The stud joins a steering ball joint to the steering arm. All heights are from the ball's centre.

- Seats: 28 mm spherical, running in grease. The stud enters from behind, through a 24 mm bore.
- Housing mouth: a cone of 30° half angle, 27.5 mm wide at 13 mm. The stud must tilt 25° and then lie flat on it.
- Boot: two rubber ribs of 13.3 mm bore seal between 21 and 24.6 mm.
- Arm: near face at 25.5 mm, 20 mm thick, eye tapering 1:8 from 15.06 mm.
- Nut: 12 mm high, with slots in its outer 5.2 mm, locked by a 1.6 mm wire through nut and stud. For delivery the nut is pinned with its seat at 55.5 mm.

The peak load is 5 kN at the ball's centre, nearly square to the stud. Make 100,000 a year.

Bending governs. At the arm's face, 5,000 × 25.5 / (π × 15.06³ / 32) gives 380 MPa, so the steel is 16MnCr5, with a tough core under a hard case. The blank is cold headed and its thread rolled. Ball and waist are turned, and the stud is case hardened and ground from ball to taper only, so the thread stays tough.

The ball is 27.94 mm, leaving 0.06 of play, which falls to 0.03 in the fixed seat once that is pressed into the housing. The waist starts at 13 mm and flares 5° a side, which with 25° of tilt matches the 30° mouth. A plain land of 15.2 mm, from 20.5 to 24.5 mm, carries the boot's ribs.

The taper stops at 42 mm, inside the eye, so the nut can always draw it tighter. The eye's far end is 12.56 mm, which lets a 7/16-20 thread through but not a 1/2 inch one. Cross holes of 3 mm at 55.5 and 65.5 mm meet the nut's slots in service and in delivery. The tip has a 3.4 mm slot for a blade.

CAD program (FreeCAD, mm):

```python
"""Ball stud."""

from math import radians, sqrt, tan

import FreeCAD as App
import Part
from FreeCAD import Vector

TILT = 25
MOUTH_BEVEL = 30
ARM_Z, ARM_T = 25.5, 20  # its near face and its thickness
SEAT_D, BALL_PLAY, BALL_FLAT = 28, 0.06, -12.5  # pressing closes the fixed seat by 0.03
BALL_D = SEAT_D - BALL_PLAY
WAIST_D, WAIST_END, WAIST_BLEND = 13, 18.5, 2
WAIST_FLARE = MOUTH_BEVEL - TILT  # at full tilt the waist lies flat on the mouth's bevel
WAIST_APEX = sqrt(BALL_D**2 - WAIST_D**2) / 2 - WAIST_D / 2 / tan(radians(WAIST_FLARE))
WAIST_TOP = ((WAIST_END - WAIST_APEX) * tan(radians(WAIST_FLARE)), WAIST_END)
LAND_Z, TAPER_START = 20.5, ARM_Z - 1  # between them the plain land on which the fitted boot seals
TAPER, TAPER_END, TAPER_SMALL = 1 / 8, 42, 13
TAPER_LARGE = TAPER_SMALL + TAPER * (TAPER_END - TAPER_START)
STUD_THREAD, STUD_PITCH, STUD_THREAD_START, STUD_TIP, STUD_CHAMFER = 11.11, 25.4 / 20, 44, 71, 0.9
ROLLING_D = STUD_THREAD - 0.65 * STUD_PITCH
TIP_SLOT_W, TIP_SLOT_DEPTH = 3.4, 2.5
CROSS_HOLE_D, HOLE_OVER_NUT = 3, 10  # from the nut's bearing face up into its slots
NUT_Z = 55.5
OUTER_HOLE_Z = NUT_Z + HOLE_OVER_NUT  # pins the nut as delivered
LOCK_HOLE_Z = ARM_Z + ARM_T + HOLE_OVER_NUT  # pins the nut once it is tightened on the arm


def ball_r(z, d=SEAT_D):
    """A sphere's radius at height z, or its height at that radius."""
    return sqrt(d * d / 4 - z * z)


waist, plain, thread = WAIST_D / 2, ROLLING_D / 2, STUD_THREAD / 2
flat, root = (ball_r(BALL_FLAT, BALL_D), BALL_FLAT), (waist, ball_r(waist, BALL_D))

ball = Part.Arc(Vector(flat[0], 0, flat[1]), Vector(BALL_D / 2, 0, 0), Vector(root[0], 0, root[1]))
outline = Part.makePolygon(
    [
        Vector(r, 0, z)
        for r, z in [
            root,
            WAIST_TOP,
            (TAPER_LARGE / 2, LAND_Z),
            (TAPER_LARGE / 2, TAPER_START),
            (TAPER_SMALL / 2, TAPER_END),
            (plain, TAPER_END + TAPER_SMALL / 2 - plain),
            (plain, STUD_THREAD_START),
            (thread, STUD_THREAD_START),
            (thread, STUD_TIP - STUD_CHAMFER),
            (thread - STUD_CHAMFER, STUD_TIP),
            (0, STUD_TIP),
            (0, BALL_FLAT),
            flat,
        ]
    ]
)
profile = Part.Face(Part.Wire([ball.toShape()] + outline.Edges))
stud = profile.revolve(Vector(0, 0, 0), Vector(0, 0, 1), 360)

root_centre = Vector(0, 0, root[1])
root_edge = min(stud.Edges, key=lambda e: e.CenterOfMass.distanceToPoint(root_centre))
stud = stud.makeFillet(WAIST_BLEND, [root_edge])

cross_holes = [
    Part.makeCylinder(CROSS_HOLE_D / 2, 2 * STUD_THREAD, Vector(0, -STUD_THREAD, z), Vector(0, 1, 0))
    for z in (LOCK_HOLE_Z, OUTER_HOLE_Z)
]
tip_slot = Part.makeBox(
    2 * STUD_THREAD,
    TIP_SLOT_W,
    2 * TIP_SLOT_DEPTH,
    Vector(-STUD_THREAD, -TIP_SLOT_W / 2, STUD_TIP - TIP_SLOT_DEPTH),
)

result = stud.cut(cross_holes).cut(tip_slot)
Part.show(result)
```
